- A motor leaves the factory without its cables. This piece keeps dirt out of the encoder socket until the installer plugs in.
- Socket wall: 18.2 × 9.7 outside, corner radius 1.5, standing 4.5 above a flat land of 23 × 15.5.
- The contacts end below the top of that wall.
- It is pushed on by hand at the end of the line, must stay on through transport, and comes off with two fingers and no tool.
- It must not scratch the land, which later seals the cable's plug.
- Workshop dust, light oil, 0 to 40 °C.
- 100,000 a year.

The cap has to stretch, grip and leave the sealing land unmarked, so it is a soft moulding in TPE. The same stretch lets it come off the core.

Inside it measures 17.8 × 9.3 at the mouth, 0.2 a side smaller than the socket's wall. That squeeze holds it without a latch. The hollow is 4.5 deep, so the roof meets the wall's top just as the rim meets the land.

Outside it is 20 × 11.5, which gives a wall of 1.1 at the rim and stays within the land. The sides lean in by 2° and the upper edge is well rounded.

The crown rises another 1.6 to a small dimpled tip, so the cap is 7.2 high and gives two fingers something to hold.

The model, in CadQuery:

```python
"""Encoder cap."""

import cadquery as cq

WALL_DRAFT = 1
ENC_CAP = (20, 11.5, 5.6)
CAP_WALL = 1.1
CAP_R = 2.6
CAP_PEAK = 1.6


def cap_room(size):
    width, depth, height = size
    outline = (
        cq.Sketch()
        .rect(width - 2 * CAP_WALL, depth - 2 * CAP_WALL)
        .vertices()
        .fillet(CAP_R - CAP_WALL)
    )
    return cq.Workplane("XY").placeSketch(outline).extrude(height - CAP_WALL, taper=0.6)


size = ENC_CAP

width, depth, height = size
outline = cq.Sketch().rect(width, depth).vertices().fillet(CAP_R)
cap = (
    cq.Workplane("XY")
    .placeSketch(outline)
    .extrude(height, taper=2 * WALL_DRAFT)
    .faces(">Z")
    .edges()
    .fillet(CAP_WALL + 0.3)
)
peak = (
    cq.Workplane("XY", origin=(0, 0, height))
    .ellipse(min(width / 2 - 1.9, 6.2), depth / 2 - 1.9)
    .workplane(offset=CAP_PEAK)
    .circle(1.9)
    .loft()
)
dimple = cq.Workplane(obj=cq.Solid.makeCone(0.7, 1.2, CAP_PEAK, pnt=cq.Vector(0, 0, height)))

result = cap.union(peak).cut(dimple).cut(cap_room(size))
```
